Each of the two small undriven wheels of a camera dolly needs a body that joins its bearings to its tyre; with two per dolly, 20,000 a year. Measured out from the face of the link that carries the wheel, two 3 × 8 × 3 mm ball bearings sit at 1 to 4 mm and 5 to 8 mm, with a 1 mm spacer between their inner rings. A silicone tyre, 5.5 mm wide with a 32.8 mm bore, is centred at 4.25 mm. A separate PC-ABS cover closes the outer side and forms the tyre's outer shoulder; it has a 30 mm spigot. The wheel carries 7 N, must turn very freely and must not touch the link.

Because the cover makes the tyre's outer shoulder, this body needs only the inner one. The tyre's seat is then open to one side, and the mould parts at the flange without slides.

PC-ABS is stiff enough for 7 N and can be welded to the cover. The tyre's seat is 33.6 mm across, so the tyre is stretched by 0.8 mm, against a flange of 36 mm. That flange clears the link by 0.3 mm.

Both bearings are pushed into 8 mm seats from opposite sides, with a shoulder between them. The shoulder is 0.85 mm wide and the spacer 1 mm. The bearing next to the link goes up to the shoulder. The outer one is then pushed in by both its rings at once, with the first held under both of its own, only until its inner ring meets the spacer; it stops 0.15 mm short of the shoulder. The axle screw therefore clamps the inner rings on the spacer, and this 0.15 mm of float keeps the balls from being squeezed. With both outer rings hard against the shoulder, the spacer would force the inner rings apart and the wheel would drag. A web 1.8 mm thick joins hub and rim, and the rim's bore of about 30.2 mm takes the cover's spigot.

CAD program (OpenSCAD, mm):

```openscad
/* Wheel disc. The link's side of a small wheel, with the tyre's seat and both bearing seats.
The origin is on the axle in the middle of the tyre, 4.25 mm out from the link's face; z points away from the link. */

$fn = 180;

TYRE_W = 5.5;
GROOVE_DEPTH = 1.2;
WHEEL_RIM_R = 18;
WHEEL_T = 7.5;
WHEEL_BEARING = [3, 8, 3, 4.6];  // bore, outside, width, inner ring
SPACER = [3.1, 4.5, 1];
FLOAT = 0.15;  // along an axle, so that no bearing is squeezed through its balls

face = WHEEL_T / 2;
groove = TYRE_W / 2;
floor_r = WHEEL_RIM_R - GROOVE_DEPTH;
bore = WHEEL_BEARING[1] / 2;
width = WHEEL_BEARING[2];
inner = 0.5 - face + width;
outer = 0.5 - face + width + SPACER[2] - FLOAT;

function xy(p) = [p[0], p[1]];
function unit(v) = v / norm(v);

// The arc of radius r that rounds corner p between its neighbours a and b.
function arc(a, p, b, r, steps = 16) =
    let (
        u = unit(a - p),
        v = unit(b - p),
        half = acos(u * v) / 2,
        axis = unit(u + v),
        across = unit(v - u),
        centre = p + axis * r / sin(half)
    )
    [for (i = [0 : steps])
        let (t = (90 - half) * (2 * i / steps - 1))
        centre + r * (across * sin(t) - axis * cos(t))];

// A closed outline through corners [u, v], or [u, v, radius] where one is rounded.
module outline(corners) {
    n = len(corners);
    polygon([for (i = [0 : n - 1])
        each len(corners[i]) == 3
            ? arc(xy(corners[(i + n - 1) % n]), xy(corners[i]), xy(corners[(i + 1) % n]), corners[i][2])
            : [corners[i]]]);
}

module wheel() {
    rotate_extrude()
        outline([
            [bore + 0.3, -face],
            [floor_r - 2, -face],
            [floor_r - 1.5, -face - 0.2],
            [WHEEL_RIM_R, -face - 0.2],
            [WHEEL_RIM_R, -groove],
            [floor_r + 0.03, -groove],
            [floor_r - 0.03, groove],
            [floor_r - 1.7, groove],
            [floor_r - 1.8, 1.8 - face, 0.6],
            [bore + 1.9, 1.8 - face, 0.6],
            [bore + 1.8, face],
            [bore + 0.3, face],
            [bore, face - 0.3],
            [bore - 0.03, outer],
            [bore - 0.6, outer],
            [bore - 0.6, inner],
            [bore - 0.03, inner],
            [bore, 0.3 - face]
        ]);
}

wheel();
```
